Two plates, end to end, form the sloping floor of a boat's stern slot, under a hinged ramp; eight are needed a year. The floor is 4,023 mm long down the slope and 1,188 wide between welded side walls. Measured from its upper end, frames support it at 974 to 983, 1,957 to 1,965 and 2,940 to 2,948, and the transom at its foot. Abaft the first frame the space below is open to the sea, and needs a vent and a way in for a person on each half of the floor. Near the top, at 5 to 196, lugs for two hydraulic rams stand 250 either side of the centreline, over girders; each ram pushes with up to 37 kN. In a wave trough the ramp rests on a block 50 from the foot, with about 8 kN. The yard's sheet is 3 m long.

The floor is longer than a sheet, so it needs a joint. Putting that joint at mid-length lets one blank of 2,012 × 1,188 mm serve as both halves, with a single cutting file.

Each plate has one opening, 520 mm square with 60 mm corners, large enough for a person. Its centre lies 1,285 mm from the plate's upper end. As the upper plate it starts 42 mm abaft the first frame, inside the wet space. As the lower plate it starts 88 mm abaft the third frame. No frame crosses it in either place, and 334 mm of plate remains on each side.

The material is 10 mm 5052-H32, laser-cut, welded in and painted. The ram forces pass through the plate into the girders below, and the ramp's 8 kN lands close to the transom, so neither load has to be carried across an open panel.

The model, in CadQuery:

```python
"""Slipway 1: one plate of the floor, drawn in the upper place.

x runs aft from the boat's bow, and z up. The floor's upper end, from which the brief measures down the slope, is at x = 8108, z = 1750, on the plate's underside.
"""

import cadquery as cq

LENGTH = 12000
BOTTOM_T = 10
SIDE_T = 6
FRAME_T = 8
FRAME = [1450 + 950 * k for k in range(11)]
ENGINE_AFT = FRAME[7]
WELL_Z = 1750
WELL_X = ENGINE_AFT + FRAME_T
SLOT_HALF = 600
SLOT_Z = 720
WET_OPENING_X = 9350
HATCH = 520


def rectangle(x, y):
    return [(x[0], y[0]), (x[1], y[0]), (x[1], y[1]), (x[0], y[1])]


def square_to(a, b):
    """The upward normal of a slope from a to b, in x and z."""
    return cq.Vector(a[1] - b[1], 0, b[0] - a[0]).normalized()


def slope(a, b):
    return cq.Plane((a[0], 0, a[1]), (b[0] - a[0], 0, b[1] - a[1]), square_to(a, b))


SLIPWAY = slope((WELL_X, WELL_Z), (LENGTH, SLOT_Z))
SLIPWAY_L = (LENGTH - BOTTOM_T * SLIPWAY.zDir.x - WELL_X) / SLIPWAY.xDir.x
outline = rectangle((0, SLIPWAY_L / 2), (SIDE_T - SLOT_HALF, SLOT_HALF - SIDE_T))
t = BOTTOM_T
window = cq.Sketch().rect(HATCH, HATCH).vertices().fillet(60)

result = (
    cq.Workplane(SLIPWAY)
    .polyline(outline)
    .close()
    .extrude(t)
    .cut(
        cq.Workplane(SLIPWAY)
        .center((WET_OPENING_X - WELL_X) / SLIPWAY.xDir.x, 0)
        .placeSketch(window)
        .extrude(t)
    )
)
```
